- Lid over the electronics at the end of a robot joint.
- It closes an elliptical rim, 176 × 190.6 mm, on an aluminium housing; the rim's plane is tilted 22° from level.
- Origin at the ellipse's centre, y along its long axis: M3 threads at (±81.5, 0), (0, −89.3) and (0, 88.3).
- Between lid and rim lies a foam seal, squeezed to 1 mm by steel spacers of 5 mm diameter round the screws.
- People work beside the joint and may touch or bump it.
- Dust and splashes, IP54; the joint warms in use.
- 150 a year; removed for service with a hand key.

I mould it in PC-ABS, which is tough enough for knocks and needs no paint. The wall is 2.5 mm nearly everywhere, to cool evenly.

The lid is only 9 mm deep. Its rim leans in by 1 in 10, so it leaves a plain two-part mould easily, and the top edge has a 4.5 mm radius for people's sake. The gate goes under the rim, out of sight.

At each M3 screw a hollow boss grows from the inside. The head sinks through it onto a 2 mm floor, close to the seal, so the screw clamps the floor against the steel spacer and doesn't bend the lid. A 6 mm screw then passes 2 mm of plastic and 1 mm of spacer, with 3 mm in the housing. The recesses are tapered too, for the mould's pins.

CAD program (FreeCAD, mm):

```python
"""Base cap. z = 0 is its underside; the ellipse's centre lies at y = 22.2, not at the origin."""

import FreeCAD as App
import Part
from FreeCAD import Vector

CLEAR = {3: 3.4}
CAP_WALL = 2.5
LID = 9

# The extent of the seam, in its own plane.
X_MAX = 88
Y_MIN, Y_MAX = -73.094, 117.534
Y_MID = (Y_MIN + Y_MAX) / 2


def rim(inset, z):
    """The seam's ellipse at height z, drafted by 1 in 10."""
    a = X_MAX - inset - z / 10
    b = (Y_MAX - Y_MIN) / 2 - inset - z / 10
    ellipse = Part.Ellipse(Vector(0, Y_MID + b, z), Vector(-a, Y_MID, z), Vector(0, Y_MID, z))
    return Part.Wire([ellipse.toShape()])


def cap_body(wall=0):
    """In the seam's own frame: a flat lid with a drafted rim."""
    bottom = -1 if wall else 0
    top = LID - wall
    lid = Part.makeLoft([rim(wall, bottom), rim(wall, top)], True, True)
    edges = [e for e in lid.Edges if e.CenterOfMass.z > top - 0.1]
    return lid.makeFillet(LID / 2 - wall, edges)


screws = [Vector(0, Y_MIN + 6, 0), Vector(0, Y_MAX - 7, 0)]
screws += [Vector(s * (X_MAX - 6.5), Y_MID, 0) for s in (-1, 1)]

body = cap_body()
room = cap_body(CAP_WALL).cut([Part.makeCone(4.8, 5.6, 40, spot + Vector(0, 0, -5)) for spot in screws])
part = body.cut(room)

tools = []
for spot in screws:
    tools.append(Part.makeCone(3.05, 3.55, 28, spot + Vector(0, 0, 2)))
    tools.append(Part.makeCylinder(CLEAR[3] / 2, 3.2, spot + Vector(0, 0, -1)))

result = part.cut(tools).removeSplitter()
Part.show(result)
```
